One of two filters in a pool robot, this container must hold 2 litres of dirt, together with a cover that adds 0.3, stop dust of 20 micron, and lift out by hand. It drops through a deck opening of 307 x 68, corners 9, and hangs on the deck; from the opening's centre and the deck's top, a soft gasket with a 230 x 34.5 hole, from y -30.5 to 4, lies at z -100.4. Water rises there from a duct between y -30.5 and -11, beside a key 228 long that stands up to z -96.5. A rubber flap, screwed on at x ±35 and ±100, y -20.7, must shut the inlet when the pump stops, and the cover, by which the basket is lifted, must snap on one way round only. Its edge is 306 x 67.6 and 2 thick, with a tongue 24 wide at each end, 309.3 over both, and a notch 11 x 2.15 in the middle of its +y side. A choked filter sees 0.1 bar outward; 20,000 a year.

Fine mesh needs a frame with large openings, so PP is moulded over two cut panes of polyester mesh. They lie on the inside of the long walls, where the outflow presses them on the frame. Ten openings of 22.5 x 66 in each wall give 29,700 mm² in all.

At 0.1 bar a plain mullion, 5 x 2 and 66 long, would see about 45 MPa and fail, as PP yields at about 30. A rib 6 deep behind each brings that to about 5.

Wider openings with a bar across their middle would need fewer mullions, but the bars can't have such a rib: a level rib inside would lock the basket on the mould's core. Without it, 4 x 1.5 behind the mesh and 50 long, they would carry 0.35 N/mm and see about 73 MPa, or 49 with fixed ends. So only upright mullions part the openings, 5 wide and 27.5 apart, each with its rib and five keys through the mesh. The mesh's designer is asked for 45 holes of 3 in each pane to suit: nine columns 27.5 apart, each of five holes 13.2 apart.

A brim of 313 x 73 rests on the deck. Below, a chamber 22 high opens over the gasket. Its roof has two ports of 112 x 17 under the flap, with a web of 1.5 between them that ends above the duct's key. The chamber is off centre, so a basket turned round won't seat.

Walls lean by 0.6 degrees, for the mould and for easy lifting. Two thumb latches hold the cover, and a small key on the rim sets its way round.

The part in CadQuery (millimetres):

```python
"""Basket. The suction draws its brim down on the deck and its floor on the intake's gasket.
z runs up from the underside of its floor, which lies 100.4 below the deck's top."""

import math
import cadquery as cq

BOTH = (-1, 1)
TURNS = (180, 0)
SKIN = 2.5  # the deck's thickness
DRAFT, FINE_DRAFT, SHUT_OFF = 0.7, 0.55, 3
SMALL_CLEAR_D = 3.3
SHELF_Z = 100
TUB_TOP = 200
INTAKE_L = 230
INTAKE_WEB = 1.5  # across the middle of each duct and of the chamber over it; it ties their long walls against the suction
INTAKE_KEY = 6
GASKET_T = 3
GASKET_SQUEEZE = 0.9
BASKET_L = 304
BASKET_W = 65.5
BASKET_H = 114
BASKET_WALL = 2
BASKET_DRAFT = 0.6
BASKET_Z = SHELF_Z + GASKET_T - GASKET_SQUEEZE
BRIM_L = 313
BRIM_W = 73
THROAT_H = 22
THROAT_END = 4
PORT_Y = -6.5
PORT_W = 17
PANES, PANE_PITCH, PANE_W, PANE_Z, PANE_H, MULLION_RIB = 10, 27.5, 22.5, 28, 66, 6
MESH_T = 0.5
FLAP_SCREWS = (-100, -35, 35, 100)
FLAP_Y = -20.7
LATCH_W, LATCH_T, LATCH_BARB, LATCH_BARB_W = 24, 1.4, 1.5, 14
COVER_KEY_L = 10
COVER_KEY_T = 1.5
COVER_KEY_H = 3


def lean(height, angle=DRAFT):
    """How far a drafted wall leans over that height."""
    return height * math.tan(math.radians(angle))


def tapered(at, length, width, height, taper=DRAFT, radius=0.0):
    """A block that stands on at, or hangs from it if height is negative, and narrows by its draft."""
    plane = cq.Plane(origin=at, xDir=(1, 0, 0), normal=(0, 0, math.copysign(1, height)))
    profile = cq.Sketch().rect(length, width)
    if radius:
        profile = profile.vertices().fillet(radius)
    return cq.Workplane(plane).placeSketch(profile).extrude(abs(height), taper=taper)


def basket_side(z, depth=0.0):
    """Half width of a basket, or of what lies depth inside it."""
    return BASKET_W / 2 + lean(z, BASKET_DRAFT) - depth


def basket_room(depth, top=BASKET_H):
    return tapered((0, 0, depth), BASKET_L - 2 * depth, 2 * basket_side(depth, depth), top - depth, -BASKET_DRAFT, 8 - depth)


def between_walls(gap):
    """All that lies further than gap from the inside of a basket's long walls."""
    return tapered((0, 0, 0), BASKET_L, 2 * basket_side(0, BASKET_WALL + gap), BASKET_H, -BASKET_DRAFT)


def throat(grow=0.0):
    """The chamber under a basket that the intake duct opens into, or its walls and roof."""
    near = BASKET_WALL - BASKET_W / 2
    return tapered((0, (near + THROAT_END) / 2, 0), INTAKE_L + 2 + 2 * grow, THROAT_END - near + 2 * grow, THROAT_H - BASKET_WALL + grow, DRAFT, 2 + grow)


def throat_web():
    """It hangs from the chamber's roof between the two ports, and clears the key on the duct."""
    near, foot, roof = -BASKET_W / 2, SHELF_Z + INTAKE_KEY + 1 - BASKET_Z, THROAT_H - BASKET_WALL
    return tapered((0, (near + THROAT_END + BASKET_WALL) / 2, roof), INTAKE_WEB, THROAT_END - near, foot - roof, FINE_DRAFT)


BRIM_Z = TUB_TOP + SKIN - BASKET_Z  # it lies on the deck
LATCH_X = BRIM_L / 2 - LATCH_T - 0.2
MESH_L, MESH_H = (PANES - 1) * PANE_PITCH + PANE_W + 12, PANE_H + 10


def mullions():
    return [(k - (PANES - 2) / 2) * PANE_PITCH for k in range(PANES - 1)]


def mesh_keys():
    """The melt passes through the mesh here, and ties each mullion to its rib."""
    return [(x, k * PANE_H / 5) for x in mullions() for k in range(-2, 3)]


def make_filter_mesh():
    """Woven polyester, 20 micron."""
    return (
        cq.Workplane("XY")
        .rect(MESH_L, MESH_H)
        .extrude(MESH_T)
        .edges("|Z")
        .fillet(3)
        .cut(cq.Workplane("XY").pushPoints(mesh_keys()).circle(1.5).extrude(MESH_T))
    )


def mesh_places():
    """Flush with the inside of a basket's two long walls."""
    z = PANE_Z + PANE_H / 2
    return [
        cq.Plane(origin=(0, s * basket_side(z, BASKET_WALL), z), xDir=(1, 0, 0), normal=(0, s, -lean(1, BASKET_DRAFT))).location
        for s in BOTH
    ]


def latch():
    """A thumb pushes it outward to free the cover; its barb looks to -x."""
    foot, catch, top = BRIM_Z + 1, BASKET_H + BASKET_WALL + 0.15, BASKET_H + 9
    middle = (LATCH_X + LATCH_T / 2, 0, foot)
    barb = (
        cq.Workplane("XZ")
        .polyline([(LATCH_X + 0.5, catch), (LATCH_X - LATCH_BARB, catch), (LATCH_X - LATCH_BARB, catch + 0.6), (LATCH_X + 0.5, catch + 5)])
        .close()
        .extrude(LATCH_BARB_W / 2, both=True)
    )
    return tapered(middle, LATCH_T + 0.3, LATCH_W, top - foot, FINE_DRAFT).union(barb)


def latch_window():
    """The mould reaches the barb through the brim, and leaves a flat on the wall."""
    top, wall = BASKET_H + BASKET_WALL + 0.15, BASKET_L / 2 + lean(BRIM_Z, BASKET_DRAFT) - 0.2

    def section(drop):
        near, far, half = wall - lean(drop, FINE_DRAFT), LATCH_X + 0.04 + lean(drop, FINE_DRAFT), LATCH_BARB_W / 2 + 0.2 + lean(drop, SHUT_OFF + 0.5)
        corners = [(near, -half), (far, -half), (far, half), (near, half)]
        return cq.Wire.makePolygon([cq.Vector(x, y, top - drop) for x, y in corners], close=True)

    return cq.Workplane(obj=cq.Solid.makeLoft([section(0), section(top + 1)], True))


wide, port = 2 * basket_side(BRIM_Z), (INTAKE_L - 4 - BASKET_WALL) / 2
basket = (
    basket_room(0, BRIM_Z)
    .union(tapered((0, 0, BRIM_Z), BASKET_L - BASKET_W + wide, wide, BASKET_H - BRIM_Z, FINE_DRAFT, 9))
    .union(tapered((0, 0, BRIM_Z), BRIM_L, BRIM_W, BASKET_WALL, 0, 10))
)
for turn in TURNS:
    basket = basket.union(latch().rotate((0, 0, 0), (0, 0, 1), turn))
basket = basket.cut(basket_room(BASKET_WALL, BASKET_H + 1))
for turn in TURNS:
    basket = basket.cut(latch_window().rotate((0, 0, 0), (0, 0, 1), turn))

# panes for the mesh, with no level bars, whose ribs would lock on the mould's core
panes = (
    cq.Workplane("XZ", origin=(0, 0, PANE_Z + PANE_H / 2))
    .rarray(PANE_PITCH, 1, PANES, 1)
    .rect(PANE_W, PANE_H)
    .extrude(BASKET_W, both=True)
    .edges("|Y")
    .fillet(3)
)
basket = basket.cut(panes)

ribs = cq.Workplane("XY")
for x in mullions():
    ribs = ribs.union(tapered((x, 0, 1), 3.6, 2 * BASKET_W, BRIM_Z + 3, FINE_DRAFT))
basket = basket.union(ribs.intersect(basket_room(1)).cut(between_walls(MULLION_RIB)))

sill = tapered((0, 0, 1), MESH_L + 1, 2 * BASKET_W, PANE_Z + (PANE_H - MESH_H) / 2 - 1, FINE_DRAFT)  # it thickens the wall below the mesh
basket = basket.union(sill.intersect(basket_room(1)).cut(between_walls(MESH_T + 0.1)))

basket = basket.union(throat(BASKET_WALL).intersect(basket_room(0.5))).cut(throat())
for s in BOTH:
    basket = basket.cut(tapered((s * (port + BASKET_WALL) / 2, PORT_Y, THROAT_H - 3), port, PORT_W, 3, 0, 2))
basket = basket.union(throat_web())

flap_holes = (
    cq.Workplane("XY", origin=(0, FLAP_Y, THROAT_H))
    .pushPoints([(x, 0) for x in FLAP_SCREWS])
    .circle(SMALL_CLEAR_D / 2)
    .extrude(-3)
)
basket = basket.cut(flap_holes)

for place in mesh_places():
    basket = basket.cut(cq.Workplane(obj=make_filter_mesh().val().moved(place)))

rim = basket_side(BASKET_H, BASKET_WALL) + COVER_KEY_T / 2 + 0.1
basket = basket.union(tapered((0, rim, BASKET_H), COVER_KEY_L, COVER_KEY_T, COVER_KEY_H, 1))  # a key, so that the cover goes on one way only

result = basket
```
